The flight controller of our drone needs a deck above the power distribution board.

Four M3 standoffs, on a square of 82 mm, carry it 30 mm above the board. Live 44 V terminals on that board rise to 21 mm with their rubber boots on. The controller is 44 x 68 mm and weighs 75 g. It sits on a damping pad of 36 x 56 mm, in the middle and turned 45° to the square of standoffs. Its top must stay within 24 mm of the standoffs' ends.

The deck goes on from above, after the body's plates are closed. It stands over a round opening 136 mm wide in the upper plate, 2.6 mm above that plate. About a dozen thin leads, 2 to 2.5 mm, come up past the deck's edges to sockets on all sides of the controller. The space is dry but warm, and landings reach 3 g. Build quantity: 500 a year.

The load is slight: 75 g at 3 g is 2.2 N. What matters is insulation, since live terminals stand 9 mm below. A metal deck could short them if a boot came off, so I use phenolic laminate, 2 mm thick. A flat outline routed from sheet needs no tooling.

With the 3 mm pad and the 16 mm controller, the stack is 21 mm high, inside the 24 mm allowed.

The deck is 92 mm square with 3.4 mm holes for the standoffs. Its corners are rounded to 4 mm and reach 63 mm from the middle, so it stays within the 68 mm radius of the opening below it.

The sides are hollowed to 38 mm from the middle. That widens the gap to the opening's edge from 22 to 30 mm and gives the leads their way up. The pad, turned 45°, reaches 32.5 mm toward each side and still lies wholly on the deck.

The part in CadQuery (millimetres):

```python
"""Avionics deck. Hollow sides leave the signal leads a way up to the flight controller."""

import math

import cadquery as cq

M3_CLEAR = 3.4
BOARD_POSTS = 41
DECK_SIDE = 92
DECK_T = 2
DECK_WAIST = 38

half = DECK_SIDE / 2
# where each hollow, an arc of radius DECK_SIDE, meets the side of the square
hollow = math.sqrt(DECK_SIDE**2 - (DECK_WAIST + DECK_SIDE - half) ** 2)

deck = (
    cq.Workplane("XY")
    .moveTo(half, hollow)
    .lineTo(half, half)
    .lineTo(hollow, half)
    .threePointArc((0, DECK_WAIST), (-hollow, half))
    .lineTo(-half, half)
    .lineTo(-half, hollow)
    .threePointArc((-DECK_WAIST, 0), (-half, -hollow))
    .lineTo(-half, -half)
    .lineTo(-hollow, -half)
    .threePointArc((0, -DECK_WAIST), (hollow, -half))
    .lineTo(half, -half)
    .lineTo(half, -hollow)
    .threePointArc((DECK_WAIST, 0), (half, hollow))
    .close()
    .extrude(DECK_T)
    .edges("|Z")
    .fillet(4)
    .faces(">Z")
    .workplane(origin=(0, 0, DECK_T))
    .rarray(2 * BOARD_POSTS, 2 * BOARD_POSTS, 2, 2)
    .hole(M3_CLEAR)
)

result = deck
```
